A rack holds its stack of microplates by two grippers, one at each end of the plates. Each hangs on a springy sheet tab. Origin: plate centre, rack's foot; x outward.
- Tab: 42 mm wide, outer face x 65.4, lower end z 26.2. M2.5 screws come from inside at y ±15, z 31.5.
- Plates end at x 63.9. Out of the machine the stack rests on the grippers at z 26, 20 N on each.
- In the machine a rubber pad, 40 x 8 x 2 mm, its face at x 60 when relaxed, pinches a plate's end.
- An air clamp moves the gripper: 5 mm outward, or inward with 40 N. Its slot, open upward, spans x 67.6 to 71.1 with its floor at z 7.4. The slot's inner wall ends at z 14.5.
- Surroundings leave room to x 81 and y ±23.5.
- 720 a year, wiped with ethanol.

Three jobs share one section, the same over the full 42 mm width: a block for the screws, a nose for the plates and a prong for the clamp. It is milled from 6061-T6 and hard anodised, because the prong rubs in the clamp each time a rack is seated.

The nose reaches in to x 62, so the metal lies 1.9 mm under the plates and the pad adds 2 mm. Its top is at z 26, just under the tab's end, and its face is 8.5 mm high to back the whole pad.

The prong is 3 mm thick in a 3.5 mm slot. It ends at z 9, which is 1.6 mm above the slot's floor and 5.5 mm below the top of the inner wall that pulls it. The nose's underside, at z 17.5, passes 3 mm over that wall. The block is 5.3 mm thick and threaded M2.5 right through.

The model, in CadQuery:

```python
"""Gripper. The stack rests on its nose, or is pinched by its pad; its prong hangs in the head's clamp."""

import cadquery as cq

NEST_X = 64.2
SEAT = 6
SHELF_H = 12
SHEET = 1.2
TAB_Y = 21
TAB_END = 26
GRIPPER_SCREW_Y = 15
GRIPPER_SCREW_Z = 31.5
PAD_X, PAD_T, GRIPPER_Z, PRONG = 60, 2, 17.5, (67.7, 70.7)
WALL_X = NEST_X + SHEET

GRIPPER_SEATS = [(s * GRIPPER_SCREW_Y, GRIPPER_SCREW_Z) for s in (1, -1)]

nose, low = PAD_X + PAD_T, SHELF_H + 3 - SEAT
gripper = (
    cq.Workplane("XZ")
    .polyline([
        (nose, GRIPPER_Z),
        (PRONG[0], GRIPPER_Z),
        (PRONG[0], low),
        (PRONG[1], low),
        (PRONG[1], TAB_END + 11),
        (WALL_X, TAB_END + 11),
        (WALL_X, TAB_END),
        (nose, TAB_END),
    ])
    .close()
    .extrude(TAB_Y, both=True)
)
screws = (
    cq.Workplane("YZ", origin=(NEST_X, 0, 0))
    .pushPoints(GRIPPER_SEATS)
    .circle(2.5 / 2)
    .extrude(10)
)

result = gripper.cut(screws)
```
